Job: close the mouth of a stator slot, so that no wire can spring out toward the rotor or touch the tooth tips.

All radii are from the shaft axis. The stator's bore is at 29 mm, and nothing may stand inside it. The mouth is 2.5 wide, and the undersides of the tooth tips are at 30.2. Behind them an insulating liner covers the slot's walls. The space inside it is 4.2 wide at 30.3 and 6.3 at 36.3, and goes on widening. The liner is 92 mm long and its legs end at 30.3.

The piece enters along the slot, in one stroke with 56 turns of springy copper wire, which press on it from behind. The motor runs on a 400 V drive, with windings up to 155 °C, and is varnished later. 18 go into each motor, 18,000 a year.

A flat strip would leave a bare path to the iron at the ends of the liner's legs. This piece is therefore a U: its back closes the mouth, and its legs lie inside those of the liner. The surface path from copper to tooth then runs round the overlap.

The back is an arc of 2.4 mm radius that bears on the tooth tips. Its crown dips into the mouth at a radius of 29.9 mm, still 0.9 mm short of the bore. An arch also resists the wires better than a flat strip of the same thickness. The legs spread with the slot and end at 36.3 mm.

PET 0.5 mm thick is stiff enough to be pushed along the slot, yet leaves most of it to the copper. As class F polyester it comes as a ready formed profile, and is simply cut to 92 mm, the length of the liner.

CAD program (CadQuery, mm):

```python
"""Slot wedge."""

import math
import cadquery as cq

SHEET = 0.5
SHEETS = 172
SLOTS = 18
TOOTH_W = 5.8
LINER_T, LINER_CUFF, LINER_PLAY = 0.25, 3, 0.03
WEDGE_T, WEDGE_R, WEDGE_LAP = 0.5, 2.4, 4  # a U whose round back bears on the tooth tips, and whose legs lap inside the liner's
STACK_L = SHEET * SHEETS
SLOT_PITCH = 360 / SLOTS


def polar(radius, angle):
    return radius * math.cos(math.radians(angle)), radius * math.sin(math.radians(angle))


def slot_half(x, inset=0.0):
    """Half the width of a slot at x from the axis, between teeth with parallel sides."""
    half = math.radians(SLOT_PITCH / 2)
    return x * math.tan(half) - (TOOTH_W / 2 + inset) / math.cos(half)


LINED = 2 * LINER_PLAY + LINER_T  # from the iron to what lies inside the liner
WEDGE_CENTRE = (WEDGE_R + LINED + TOOTH_W / 2) / math.sin(math.radians(SLOT_PITCH / 2))
WEDGE_TIP = WEDGE_CENTRE + WEDGE_LAP


def wedge_shape(inset, tip):
    """The room from the wedge's round back to tip, made smaller by inset."""
    radius, half = WEDGE_R - inset, slot_half(tip, LINED + inset)
    x, y = polar(radius, 90 + SLOT_PITCH / 2)
    return (
        cq.Workplane("XY")
        .moveTo(WEDGE_CENTRE + x, y)
        .threePointArc((WEDGE_CENTRE - radius, 0), (WEDGE_CENTRE + x, -y))
        .lineTo(tip, -half)
        .lineTo(tip, half)
        .close()
    )


wedge = (
    wedge_shape(0, WEDGE_TIP)
    .extrude(STACK_L + 2 * LINER_CUFF)
    .cut(wedge_shape(WEDGE_T, WEDGE_TIP + 1).extrude(STACK_L + 2 * LINER_CUFF))
)

result = wedge
```
